A 5 mm cable arches up under a robot's cover and rolls with its lift. One end of the arch is held by a P-clip on the moving cage, and this part carries that clip. The cage offers an upright side face with two M4 threads, level and 12 mm apart. So that the arch stays under the roof, the clip's M4 screw must sit 38 mm below these threads and 1 mm behind the rear one. The clip, 9 mm wide and 8 mm high, faces outward, where the cover's wall is 18.5 mm from the cage's face. Fixed parts stand 10 mm behind the rear thread and 12 mm ahead of the front one, and at the lowest position a plate comes within 57 mm below the threads. The load is only the cable's. Fifty are made each year.

With so little load, the space round the hanger decides its form. A flat strip 24 mm wide passes between the fixed parts, 4 mm from the rear one and 6 mm from the front one. It ends 7 mm below the clip's screw, 45 mm under the threads, so 12 mm stays free at the bottom of the stroke.

The strip is 4 mm thick, which gives the clip's M4 screw more than five turns of thread without a nut behind. Hanger and clip together stand 12 mm out from the cage, well inside the 18.5 mm.

The two fixing screws are countersunk from the outside, where the cable runs, so that no head can rub it. For the same reason the corners have a 3 mm radius and the piece is tumbled. It is laser-cut from 6061, then drilled, countersunk and tapped.

The part in build123d (millimetres):

```python
"""Clip hanger. Lies flat, its outer face down at z = 0, y up from its screws, x forward from a point 42 mm ahead of the front screw. It sets the arch's clip so low that the arch stays under the cover's roof."""

import functools
from build123d import *

LIFT_POSE = 47
LIFT_STROKE = 100
CLEAR = {2: 2.4, 2.5: 2.9, 3: 3.4, 4: 4.5, 5: 5.5, 6: 6.6}
SUNK_HEAD = 2.24  # ISO 10642 head, in diameters
UP = (0, 0, 1)
DOWN = (0, 0, -1)
AHEAD = (1, 0, 0)
LEFT = (0, 1, 0)
ROD_LENGTH = 170
ROD_FOOT = 1.5
ROD_HEAD = 2
WRIST_Z = 200.5
WRIST_T = 5
WRIST_TOP = WRIST_Z + WRIST_T
ROD_Z = WRIST_TOP - ROD_FOOT
CAGE_Z = ROD_Z + ROD_LENGTH - ROD_HEAD
CAGE_T = 8
LOOP_FRONT = -44
LOOP_SPARE = 6
CLIP_W = 9
GRIPPER_CLIP = (8, 5, 11)
GUIDE_T = 4
GUIDE_EDGE = 7
HANGER_SCREW_X = (-54, -42)
EAR_X = (-60, -36)
EAR_Z = CAGE_Z + CAGE_T / 2
LEG_DOWN, LEG_UP = (CLIP_W / 2 + LOOP_SPARE + run / 2 for run in (LIFT_POSE, LIFT_STROKE - LIFT_POSE))  # a leg that shortens on the way down, and on the way up
ARCH_Z = 375
HANGER_CLIP_Z = ARCH_Z - LEG_UP


def at(x, y, z, way=UP):
    """A place whose z axis points along way."""
    return Location(Plane((x, y, z), x_dir=LEFT if way[0] else AHEAD, z_dir=way))


def on(spots, z, way=UP, x=0):
    return [at(x + u, v, z, way) for u, v in spots]


def outline(points, plane=Plane.XY, ease=fillet):
    """A face through corners (x, y); a third value rounds that corner."""
    with BuildSketch(plane) as sketch:
        Polygon(*[p[:2] for p in points], align=None)
        for x, y, size in (p for p in points if len(p) > 2):
            ease(sketch.vertices().sort_by_distance((x, y, 0))[0], size)
    return sketch.sketch


def section(points):
    """Half of a turned piece: corners (diameter, z); a third value chamfers that corner."""
    return outline([(p[0] / 2, *p[1:]) for p in points], Plane.XZ, chamfer)


@functools.cache
def cutter(*points):
    with BuildPart() as tool:
        revolve(section([(0, 0), *points]), Axis.Z)
    return tool.part


def cut(places, *points):
    with Locations(*places):
        add(cutter(*points), mode=Mode.SUBTRACT)


def holes(places, d, depth):
    cut(places, (d, 0), (d, -depth), (0, -depth))


def countersunk(places, m, depth):
    head = SUNK_HEAD * m
    cut(places, (head, 0), (CLEAR[m], (CLEAR[m] - head) / 2), (CLEAR[m], -depth), (0, -depth))


HANGER_HOLES, HANGER_CLIP_HOLE = [(x, 0) for x in HANGER_SCREW_X], (LOOP_FRONT - GRIPPER_CLIP[2], HANGER_CLIP_Z - EAR_Z)

(back, front), foot = EAR_X, HANGER_CLIP_HOLE[1] - GUIDE_EDGE
with BuildPart() as piece:
    extrude(outline([(back, foot, 3), (front, foot, 3), (front, GUIDE_EDGE, 3), (back, GUIDE_EDGE, 3)]), GUIDE_T, UP)
    countersunk(on(HANGER_HOLES, 0, DOWN), 4, GUIDE_T)
    holes(on([HANGER_CLIP_HOLE], GUIDE_T), 4, GUIDE_T)

result = piece.part
```
